- Front half of a robot gripper's housing; carries its controls. Datum: tool axis, mid-height; x right, y forward, z up.
- Rear half: meets at y 0, outline 104 x 80; its tongue, 1.05 thick and 1.5 long, lies 1.35 inside the outline.
- Neck: 44 across, z 34 to 48.5, M3 in front at z 43.5. Tool ring above z 47.5.
- Post: M3 at (0, 0), end y 40.
- Timer: 21.4 x 28 at (-20, 19.5), face y 40, to be kept in and read.
- Pressure switch: 30 square at (-12, -20.8), face y 46.
- Lamp: 8 mm thread, (-38.3, 12.2).
- Nameplate: 40 x 10 x 0.5, (16, 19.5).
- Left wall, z 0: 10 mm connector with flat, y 29; switch knob 7.5 x 6 sliding between y 2.5 and 7.5, screw M2.5 at y 18.5.
- Cup's 17 mm boss rises through the floor.
- 7.5 L/min of pump air must escape.
- Depth: up to y 55.
- 1,000 a year.

So many openings and seats in one shell call for a mould, and a thousand a year carries it. The material is PC-ABS, tough enough for knocks, with 2.4 walls and 1 degree of draft.

The front stands 48 from the axis at its middle and is crowned, so the pressure switch lies just behind it there and its lower outer corner stands a little proud. The timer's window is a flared funnel that ends 0.1 before the timer's face, so the cover keeps the timer in its socket. The pressure switch gets a plain square opening with play.

The post's screw sits in a recess on a 2 mm seat. The connector's hole has a flat against turning. These side holes and the knob's slot come from one slide in the mould.

Four floor slots, 24 x 1.2, give 114 mm²; 125 cm³/s leaves at 1.1 m/s. They face down, so they need a second slide in the mould. A 19 hole clears the cup's boss by 1 all round. At the parting, a 1.2 lip with a rebate 1.65 deep takes the rear half's tongue.

The model, in build123d:

```python
"""Front cover. Origin on the tool axis at mid-height, x right, z up; the front faces -y, so y here is minus the brief's y.

The heights in the _AT pairs and NECK_SCREW_Z count from a level MID_Z = 94 below the origin.
"""

import functools
import math
from build123d import *

MID_Z = 94
CLEAR = {2.5: 2.9, 3: 3.4, 4: 4.5, 6: 6.6}
HALF_W, HALF_D, HALF_H = 52, 48, 40
FRONT_R, FRONT_UP_R, SIDE_R, SIDE_UP_R, TOP_R = 175, 320, 240, 340, 1000
EDGE_R, EDGE_GROW, EDGE_AT, SIDE_EDGE_R = 5, 8, 45, 8
DRAFT = 1
WALL, LAP, LAP_LIP, LAP_PLAY = 2.4, 1.5, 1.2, 0.15
COLLAR_FOOT_D, COLLAR_TOP_D, COLLAR_H, COLLAR_BLEND = 55, 50, 7, 1.5
SCALLOP_X, SCALLOP_Y = 21.5, -10
FLOOR_HOLE_D = 19  # lets the cup's boss rise through the floor
NECK_ROOM_PLAY, NECK_ROOM_TOP, FLOOR_HOLE_END = 0.1, HALF_H + COLLAR_H + 1, -HALF_H - 1.5 * WALL
VENT_X, VENT_L, VENT_W, VENT_PITCH, VENTS = -26, 24, 1.2, 4, 4
RECESS_D, BOSS_D = 6.4, 9.6
MID_SEAT_Y, NECK_SEAT_Y, NECK_SCREW_Z = -42, -23.6, 137.5
SEAT_T = 2
PLATE_AT, PLATE_SIZE, PLATE_T = (16, 113.5), (40, 10, 3.5), 0.5
EMBLEM_AT, EMBLEM_SIZE, EMBLEM_DEPTH = (19.5, 80), (26, 9, 1.2), 0.4
TIMER_AT = (-20, 113.5)
TIMER_Y = -40
WINDOW_W, WINDOW_H, WINDOW_TOP_W, WINDOW_FLARE = 22, 25, 17, 1.8
GAUGE_AT = (-12, 73.2)
GAUGE_W = 30
GAUGE_PLAY = 0.5
LAMP_AT = (-38.3, 106.2)
LAMP_D = 10.5
LAMP_BODY_D = 8
LAMP_SEAT_Y = -42
LAMP_NUT_Y = -39
INLET_Y, INLET_AF, INLET_SEAT_X, INLET_SPOT_D = -29, 12, -48.4, 14.4
INLET_BODY_D = 10
INLET_FLAT = 4.5
INLET_NUT_X = -46
MODE_Y = -5
MODE_TRAVEL = 5
MODE_KNOB = (7.5, 6)
MODE_SCREW_Y, MODE_SPOT_D, MODE_SPOT_X = -18.5, 5.8, -49.6
MODE_X = -47.4
MODE_W = 8
NECK_D = 44
UP, DOWN = (Align.CENTER, Align.CENTER, Align.MIN), (Align.CENTER, Align.CENTER, Align.MAX)
CUT = Mode.SUBTRACT
X, Y, Z = Vector(1, 0, 0), Vector(0, 1, 0), Vector(0, 0, 1)


def sag(radius, offset):
    return radius - math.sqrt(radius ** 2 - offset ** 2)


def slope(degrees):
    return math.tan(math.radians(degrees))


def from_middle(*points):
    return [(x, z - MID_Z) for x, z in points]


def facing(normal, *points):
    return Locations(*[Plane(p, z_dir=normal).location for p in points])


def upright(y, points):
    return [(x, y, z) for x, z in points]


@functools.cache
def skin(inset=0.0):
    """Half of the housing, running a little past the parting."""
    past, reach = 4, 55
    lead = math.sin(math.radians(DRAFT))
    hub = (HALF_W - SIDE_R * math.cos(math.radians(DRAFT)), SIDE_R * lead, 0)
    with BuildPart() as side:
        with BuildSketch(Plane.XZ.offset(-hub[1])):
            with BuildLine():
                crown = ThreePointArc(*[(hub[0] + SIDE_R - inset - sag(SIDE_UP_R, z), z) for z in (-reach, 0, reach)])
                Polyline(crown @ 1, (hub[0], reach), (hub[0], -reach), crown @ 0)
            make_face()
        revolve(axis=Axis(hub, -Z), revolution_arc=25)
    with BuildPart() as half:
        for x in (-reach, -reach / 2, 0, reach / 2, reach):
            with BuildSketch(Plane.YZ.offset(x)) as section:
                with BuildLine():
                    roof = [(y, HALF_H - inset - sag(TOP_R, TOP_R * lead - y) + sag(TOP_R, TOP_R * lead)) for y in (past, -reach / 2, -reach)]
                    top, floor = ThreePointArc(*roof), ThreePointArc(*[(y, -z) for y, z in roof])
                    Line(top @ 0, floor @ 0)
                    Line(top @ 1, floor @ 1)
                make_face()
                with Locations((inset - HALF_D + sag(FRONT_R, x) + FRONT_UP_R, 0)):
                    Circle(FRONT_UP_R, mode=Mode.INTERSECT)
                fillet(section.vertices().sort_by(Axis.X)[:2], EDGE_R + EDGE_GROW * (x / EDGE_AT) ** 2 - inset)
        loft()
        add(side.part, mode=Mode.INTERSECT)
        add(side.part.mirror(Plane.YZ), mode=Mode.INTERSECT)
        flanks = half.faces().sort_by(lambda f: abs(f.center().X))[-2:]
        fillet([e for f in flanks for e in f.edges() if e.center().Y < past - 0.1], SIDE_EDGE_R - inset)
    return half.part


@functools.cache
def cover_outside():
    flare = (COLLAR_FOOT_D - COLLAR_TOP_D) / 2 / COLLAR_H
    with BuildPart() as collar:
        with Locations((0, 0, HALF_H - 2)):
            Cone(COLLAR_FOOT_D / 2 + 2 * flare, COLLAR_TOP_D / 2 - flare, COLLAR_H + 3, align=UP)
        split(bisect_by=Plane((0, 0, HALF_H + COLLAR_H), z_dir=(0, slope(DRAFT), -1)))
    with BuildPart() as outside:
        add(skin())
        add(collar.part)
        split(bisect_by=Plane.XZ)
        flank = outside.faces().filter_by(GeomType.CONE)
        fillet([e for e in flank.edges() if e.bounding_box().max.Z < HALF_H + 1], COLLAR_BLEND)
    return outside.part


def neck_room():
    with BuildPart() as room:
        with Locations((0, 0, NECK_ROOM_TOP)):
            Cone(NECK_D / 2 + 1.2, NECK_D / 2 + NECK_ROOM_PLAY, COLLAR_H + 5, align=DOWN)
    return room.part


@functools.cache
def cover_room():
    with BuildPart() as room:
        add(skin(WALL))
        add(neck_room())
    return room.part


def lap(inset, start, end):
    """A straight band of the rim's outline, from y = start to end."""
    with BuildPart() as band:
        extrude(Pos(0, start, 0) * section(skin(inset), Plane.XZ, mode=Mode.PRIVATE), amount=end - start, dir=Y)
    return band.part


def floor_hole():
    with BuildPart() as hole:
        with Locations((0, 0, FLOOR_HOLE_END)):
            Cylinder(FLOOR_HOLE_D / 2, 3 * WALL, align=UP)
    return hole.part


def knob_slot(side):
    """The mode knob's slot in the wall on that side: -1 in the front cover, 1 in the rear one."""
    half, reach = MODE_KNOB[1] / 2 + 0.4, (MODE_TRAVEL + MODE_KNOB[0]) / 2 + 0.5 + side * MODE_Y
    with BuildPart() as slot:
        with BuildSketch(Plane.YZ.offset(side * HALF_W)):
            Polygon((-reach, -half), (LAP + 1, -half - 0.25), (LAP + 1, half + 0.25), (-reach, half), align=None)
        extrude(amount=WALL + 1, both=True)
    return slot.part


def on_front(at):
    """The plane that touches the front face there."""
    (x, z), = from_middle(at)
    normal = Vector(x / FRONT_R, -1, z / FRONT_UP_R)
    return Plane((x, sag(FRONT_R, x) + sag(FRONT_UP_R, z) - HALF_D, z), x_dir=(1, x / FRONT_R, 0), z_dir=normal)


def crown_strip(depth, thickness):
    """Section of a strip that lies at that depth under the front's crown."""
    with BuildSketch() as strip:
        with Locations((0, -FRONT_R)):
            Circle(FRONT_R - depth)
            Circle(FRONT_R - depth - thickness, mode=CUT)
        Rectangle(PLATE_SIZE[0] + 10, PLATE_SIZE[0], mode=Mode.INTERSECT)
    return strip.sketch


def field(at, size, depth, play=0.0):
    """A shallow recess that follows the front's crown."""
    with BuildPart() as recess:
        with BuildSketch(Plane.XZ.offset(HALF_D + 1)):
            with Locations(*from_middle(at)):
                RectangleRounded(size[0] + 2 * play, size[1] + 2 * play, size[2] + play)
        extrude(amount=-8, taper=DRAFT)
        with BuildSketch(Plane(on_front(at).location * Plane.XZ.location)):
            add(crown_strip(depth, 10))
        extrude(amount=size[1], both=True, mode=CUT)
    return recess.part


def funnel(grow, end_y):
    """The timer's barrel-shaped window, flared toward the outside."""
    with BuildPart() as window:
        for y in (-HALF_D - 1, end_y):
            g = grow + WINDOW_FLARE * (y - TIMER_Y) / (-HALF_D - TIMER_Y)
            with BuildSketch(Plane.XZ.offset(-y).shift_origin(upright(y, from_middle(TIMER_AT))[0])) as barrel:
                with BuildLine():
                    w, h = WINDOW_TOP_W / 2 + 0.8 * g, WINDOW_H / 2 + g
                    right, left = [ThreePointArc((s * w, -h), (s * (WINDOW_W / 2 + 1.2 * g), 0), (s * w, h)) for s in (1, -1)]
                    Line(right @ 0, left @ 0)
                    Line(right @ 1, left @ 1)
                make_face()
                fillet(barrel.vertices(), 2 + g / 2)
        loft()
    return window.part


def stud(d, length):
    """Drafted round, d across at the current locations and widening up from them."""
    Cone(d / 2, d / 2 + length * slope(DRAFT), length, align=UP)


@functools.cache
def front_bosses():
    with BuildPart() as bosses:
        add(funnel(1.6, TIMER_Y - 0.1))
        with facing(-Y, (0, MID_SEAT_Y + SEAT_T, 0)):
            stud(BOSS_D, 8)
        with facing(-Y, *upright(LAMP_NUT_Y, from_middle(LAMP_AT))):
            stud(LAMP_D + 1.5, 8)
        pads = [(INLET_NUT_X, INLET_Y + INLET_AF / 2 + 0.3, 0, INLET_SPOT_D), (MODE_X, MODE_SCREW_Y + 4.5, 0, MODE_W + 2)]
        ribs = [(MODE_X + 0.8, -LAP - 1, s * (MODE_W / 2 + 0.9), 1.2) for s in (1, -1)]
        for (x, y, z, width), lean in [(pad, 0) for pad in pads] + [(rib, 0.6) for rib in ribs]:
            run = y + HALF_D
            root = width / 2 + 0.6 * slope(DRAFT) * run
            with BuildSketch(Plane((x, y, z), x_dir=(-slope(lean), 1, 0), z_dir=(1, slope(lean), 0))):
                Polygon((0, -width / 2), (0, width / 2), (-run, root), (-run, -root), align=None)
            extrude(amount=8, dir=-X)
        add(skin(WALL / 2), mode=Mode.INTERSECT)
    with BuildPart() as seat:
        with facing(-Y, (0, 1 - NECK_D / 2, NECK_SCREW_Z - MID_Z)):
            stud(RECESS_D - 0.6, 2.4)
        Cylinder(NECK_D / 2 - 0.02, 3 * HALF_H, mode=CUT)
    return [*bosses.part.solids(), *seat.part.solids()]


@functools.cache
def front_windows():
    """All that opens toward the front."""
    neck_z = NECK_SCREW_Z - MID_Z
    with BuildPart() as windows:
        add([funnel(0, TIMER_Y + 0.5), field(PLATE_AT, PLATE_SIZE, PLATE_T + 0.05, 0.25), field(EMBLEM_AT, EMBLEM_SIZE, EMBLEM_DEPTH)])
        with BuildSketch(Plane.XZ.offset(HALF_D - 11.5)):
            with Locations(*from_middle(GAUGE_AT)):
                RectangleRounded(GAUGE_W + 2 * GAUGE_PLAY - 0.3, GAUGE_W + 2 * GAUGE_PLAY - 0.3, 1.2)
        extrude(amount=13, taper=-DRAFT)
        for (x, z), seat, spot, hole in (((0, MID_Z), MID_SEAT_Y, RECESS_D, CLEAR[3]), (LAMP_AT, LAMP_SEAT_Y, LAMP_D + 0.4, LAMP_BODY_D + 0.2)):
            with facing(-Y, (x, seat, z - MID_Z)):
                stud(spot, 8)
                Cylinder(hole / 2, 3.5, align=DOWN)
        with BuildSketch(Plane.XZ.offset(-NECK_SEAT_Y)):
            with Locations((0, neck_z + 2.5)):
                SlotCenterToCenter(5, RECESS_D, rotation=90)
        extrude(amount=6, taper=-DRAFT)
        with facing(-Y, (0, NECK_SEAT_Y, neck_z)):
            Cylinder(CLEAR[3] / 2, 3, align=DOWN)
        with BuildSketch(Plane.XZ.offset(-SCALLOP_Y)):
            with Locations((SCALLOP_X, HALF_H + 0.3)):
                RectangleRounded(8, 10, 0.5, align=(Align.MIN, Align.MIN))
        extrude(amount=10, taper=-DRAFT)
    return windows.part


def side_holes():
    with BuildPart() as holes:
        for y, seat, spot, hole in ((INLET_Y, INLET_SEAT_X, INLET_SPOT_D, INLET_BODY_D + 0.2), (MODE_SCREW_Y, MODE_SPOT_X, MODE_SPOT_D, CLEAR[2.5])):
            with facing(-X, (seat, y, 0)):
                stud(spot, 5)
                Cylinder(hole / 2, 2.8, align=DOWN)
        with Locations((INLET_SEAT_X, INLET_Y, INLET_FLAT + 0.1)):  # keeps the connector from turning
            Box(3, INLET_BODY_D, 2, align=(Align.MIN, Align.CENTER, Align.MIN), mode=CUT)
    return holes.part


def vents():
    with BuildPart() as slots:
        with BuildSketch(Plane.XY.offset(WALL + 1.2 - HALF_H)):
            with Locations(*[(VENT_X, -VENT_PITCH * (k + 1)) for k in range(VENTS)]):
                SlotOverall(VENT_L, VENT_W)
        extrude(amount=-WALL - 2, taper=-DRAFT)
    return slots.part


def front_rebate():
    return lap(LAP_LIP, -LAP - LAP_PLAY, 1)


with BuildPart() as cover:
    add(cover_outside())
    add(cover_room(), mode=CUT)
    add(front_bosses())
    for opening in (front_rebate(), floor_hole(), knob_slot(-1), front_windows(), side_holes(), vents()):
        add(opening, mode=CUT)

result = cover.part
```
